Where a robot's lower arm is screwed to its elbow reducer, the screw heads lie in a round recess in the arm's outer side. This part closes that recess.
- The recess is 177 mm across at its mouth and 34 deep. The heads on its floor are 12 high.
- A flat machined rim surrounds it, 217 across.
- In the rim are six M5 threads, evenly spaced on 196.
- Four of them also hold a cable bracket that stands on this part. It may pull sideways with 100 N, 109 mm above it.
- It must keep out dust and splashes (IP54), with liquid sealant on the rim.
- Fitters take it off to reach the screws and a grease plug.
- 1,200 a year are needed.

The heads end 22 mm below the rim, so the lid can be flat: a disc of 2 mm DC01, cut by laser and painted. It needs no forming and no tool.

It is 212 across. That covers the rim to within 2.5 mm of its edge and overlaps the recess by 17 mm all round, which is the width for the sealant. Six 5.5 holes on 196 leave about 5 mm of sheet outside each.

The bracket's pull doesn't have to be borne by the sheet. Its feet are clamped through the lid onto the iron rim by four of the screws, so the disc there is only a packing under pressure. The remaining two screws hold the lid while the bracket is off, and keep the seam closed between its feet.

The part in CadQuery (millimetres):

```python
"""Elbow cap."""

import cadquery as cq

SHEET = 2
CLEAR = {3: 3.4, 4: 4.5, 5: 5.5, 6: 6.6, 8: 9, 10: 11, 12: 13.5, 16: 17.5, 20: 22}
SWIVEL_HEADINGS = (30, 150)  # degrees; the second is the angle of this lid's first screw hole
ELBOW_CAP = 212
ELBOW_CAP_CIRCLE = 196

result = (
    cq.Workplane("XY")
    .circle(ELBOW_CAP / 2)
    .polarArray(ELBOW_CAP_CIRCLE / 2, SWIVEL_HEADINGS[1], 360, 6)
    .circle(CLEAR[5] / 2)
    .extrude(SHEET)
)
```
